A battery housing of black V-0 PC-ABS needs its open side closed for good, with nothing standing more than 1.1 mm outside the rim. Measured from the rim's front left corner, the outline is 79 x 46.4 mm; beyond x = 66 its front edge steps in to y = 7. The rim is 1.2 mm wide. An opening of 19.2 x 2.4 mm lies just inside the back wall, centred on (31.6, 44.2), and a wire notch 6 mm wide cuts the right-hand wall at y = 40.8. Inside, a pouch cell lies 0.35 mm from the rim's plane and needs that room to swell; past x = 64 there is 2.6 mm, shared with a circuit board's parts. A 60 x 30 x 0.05 mm label goes on the outside and must not add height. The closure carries handling loads only, in air up to 45 °C. We need 50,000 a year.

The closure is permanent and the height is short, so I weld rather than use screws or snaps. That asks for the housing's own resin, PC-ABS V0, injection moulded as a 1 mm plate to the rim's outline.

An energy director 0.4 mm wide and 0.3 mm high runs along the middle of the rim. It stops for 7 mm at the wire notch, where there is no rim to weld to.

Keys 1 mm high place the lid before welding. Two, each 6 x 1 mm, lie against the inside of the narrow end's walls. The third is a bar with a crosspiece at each end, and it sits in the opening by the back wall. All have 0.1 mm of play at the root and sides that lean 10° as a lead-in. None lies under the cell, so the 0.35 mm stays free.

The label gets a recess of 61 x 31 mm, 0.05 mm deep, and ends up flush.

The model, in FreeCAD:

```python
"""Pack lid. The rim's front left corner is at (-1, 6.5) and its plane at z = 1; the label's side is at z = 0, and the keys point up into the housing."""

from math import radians, tan
import FreeCAD as App
import Part
from FreeCAD import Vector

SHUT_OFF = 3
PACK_LEFT, PACK_RIGHT, PACK_FRONT, PACK_BACK = -1, 78, 6.5, 52.9
NARROW_FRONT = 13.5
PACK_R = 0.8
STEP_X = 65  # end of the wide part
PACK_H = 6.6
LID_T = 1
SIDE = 1.2
CUSHION_GAP = 0.5
BOARD_W = 54
BOARD_T = 1.2
BOARD_Z = PACK_H + CUSHION_GAP
BOARD_TOP = BOARD_Z + BOARD_T
HOOK_X = 30.6
HOOK_NOTCH = 2.3
HOOK_W = 18.4
HOOK_Y = 49.8
NOTCH_PLAY = 0.1
SHAFT_FRONT, SHAFT_BACK = HOOK_Y - 0.3, BOARD_W - HOOK_NOTCH + 2 * NOTCH_PLAY  # front and back of the opening by the back wall
MELT_W, MELT_H = 0.4, 0.3  # energy director, drawn unmelted where the weld sinks it into the case
KEY_W, KEY_L, KEY_H, KEY_PLAY, KEY_X = 1, 6, 1, 0.1, 70
LABEL_L, LABEL_W, LABEL_T, LABEL_AT = 60, 30, 0.05, (38.5, 33)
BATTERY_WAYS = 5
WIRE_PITCH = 0.95
LEAD_Y = 47.3
LEAD_W = BATTERY_WAYS * WIRE_PITCH
ENTRY_W = LEAD_W + 1.2

UP = Vector(0, 0, 1)


def flat_piece(length, width, thickness, radius):
    box = Part.makeBox(length, width, thickness, Vector(-length / 2, -width / 2, 0))
    upright = [e for e in box.Edges if abs(e.Vertexes[0].Z - e.Vertexes[1].Z) > thickness / 2]
    return box.makeFillet(radius, upright)


def pack_plan(inset):
    """The pack's outline, drawn in by inset."""
    left, right, back = PACK_LEFT + inset, PACK_RIGHT - inset, PACK_BACK - inset
    front, narrow, step = PACK_FRONT + inset, NARROW_FRONT + inset, STEP_X - inset
    points = [(left, front), (step, front), (step, narrow), (right, narrow), (right, back), (left, back)]
    return [(x, y, max(PACK_R - inset, 0.5)) for x, y in points]


def raised(corners, height, taper=0):
    """Solid on a counterclockwise outline of square corners (x, y, radius), narrowing upwards by taper degrees."""
    draft = height * tan(radians(taper))
    rise = UP * height
    points = [Vector(x, y, 0) for x, y, _ in corners]
    faces, bends = [], []
    for i, corner in enumerate(points):
        radius = corners[i][2]
        before = (points[i - 1] - corner).normalize()
        after = (points[(i + 1) % len(points)] - corner).normalize()
        turn = 1 if before.cross(after).z < 0 else -1
        if radius == 0 and turn == 1:
            tip = corner + (before + after) * draft + rise
            bends.append([(corner, corner, corner), (tip, tip, tip)])
            continue
        # rounded corners, and sharp inner ones that open into a cone
        centre = corner + (before + after) * radius
        middle = (before + after).normalize()
        levels = []
        for r, lift in ((radius, Vector(0, 0, 0)), (radius - turn * draft, rise)):
            levels.append((centre - after * r + lift, centre - middle * r + lift, centre - before * r + lift))
        bends.append(levels)
        if radius > 0 or draft > 0:
            slope = Part.LineSegment(levels[0][0], levels[1][0]).toShape()
            faces.append(slope.revolve(centre, UP, turn * 90))

    for i, (low, high) in enumerate(bends):
        last_low, last_high = bends[i - 1]
        faces.append(Part.Face(Part.makePolygon([last_low[2], low[0], high[0], last_high[2], last_low[2]])))

    for level in (0, 1):
        edges = []
        for i, bend in enumerate(bends):
            start, middle, end = bend[level]
            edges.append(Part.LineSegment(bends[i - 1][level][2], start).toShape())
            if start.distanceToPoint(end) > 1e-6:
                edges.append(Part.Arc(start, middle, end).toShape())
        faces.append(Part.Face(Part.Wire(edges)))

    solid = Part.Solid(Part.Shell(faces))
    if solid.Volume < 0:
        solid.reverse()
    return solid


def label_recess():
    return flat_piece(LABEL_L + 1, LABEL_W + 1, LABEL_T, 2.5).translated(Vector(*LABEL_AT, 0))


def end_key():
    draft = KEY_H * tan(radians(10))
    r, reach = KEY_W / 2, (KEY_L - KEY_W) / 2
    section = Part.makePolygon([
        Vector(-reach, -r, 0),
        Vector(-reach, r, 0),
        Vector(-reach, r - draft, KEY_H),
        Vector(-reach, draft - r, KEY_H),
        Vector(-reach, -r, 0),
    ])
    bar = Part.Face(section).extrude(Vector(2 * reach, 0, 0))
    half_cone = Part.makeCone(r, r - draft, KEY_H, Vector(0, 0, 0), UP, 180)
    right = half_cone.rotated(Vector(0, 0, 0), UP, -90).translated(Vector(reach, 0, 0))
    left = half_cone.rotated(Vector(0, 0, 0), UP, 90).translated(Vector(-reach, 0, 0))
    return bar.fuse([right, left]).removeSplitter()


# Butt-welded to the middle of the case's rim; one key sits in the opening by the back wall, two lie in the narrow end
inset = SIDE + KEY_PLAY + KEY_W / 2
lid = raised(pack_plan(0), LID_T).cut(label_recess())

outer = pack_plan((SIDE - MELT_W) / 2)
inner = pack_plan((SIDE + MELT_W) / 2)
gap_front, gap_back = LEAD_Y - (ENTRY_W + 1) / 2, LEAD_Y + (ENTRY_W + 1) / 2
melt_plan = (
    [(outer[4][0], gap_back, 0)]
    + outer[4:]
    + outer[:4]
    + [(outer[3][0], gap_front, 0), (inner[3][0], gap_front, 0)]
    + inner[3::-1]
    + inner[:3:-1]
    + [(inner[4][0], gap_back, 0)]
)
melt = raised(melt_plan, MELT_H, taper=30).translated(Vector(0, 0, LID_T))

end_keys = [
    end_key().translated(Vector(KEY_X, y, LID_T))
    for y in (NARROW_FRONT + inset, PACK_BACK - inset)
]

length = HOOK_W + 2 * (BOARD_TOP - LID_T) * tan(radians(SHUT_OFF)) - 2 * KEY_PLAY
end_x, neck_x = length / 2, length / 2 - KEY_W
end_y, neck_y = (SHAFT_BACK - SHAFT_FRONT) / 2 - KEY_PLAY, KEY_W / 2
shaft_plan = [
    (-end_x, -end_y, 0),
    (-neck_x, -end_y, 0),
    (-neck_x, -neck_y, 0),
    (neck_x, -neck_y, 0),
    (neck_x, -end_y, 0),
    (end_x, -end_y, 0),
    (end_x, end_y, 0),
    (neck_x, end_y, 0),
    (neck_x, neck_y, 0),
    (-neck_x, neck_y, 0),
    (-neck_x, end_y, 0),
    (-end_x, end_y, 0),
]
shaft_key = raised(shaft_plan, KEY_H, taper=10).translated(
    Vector(HOOK_X, (SHAFT_FRONT + SHAFT_BACK) / 2, LID_T)
)

result = lid.fuse([melt, *end_keys, shaft_key]).removeSplitter()
Part.show(result)
```
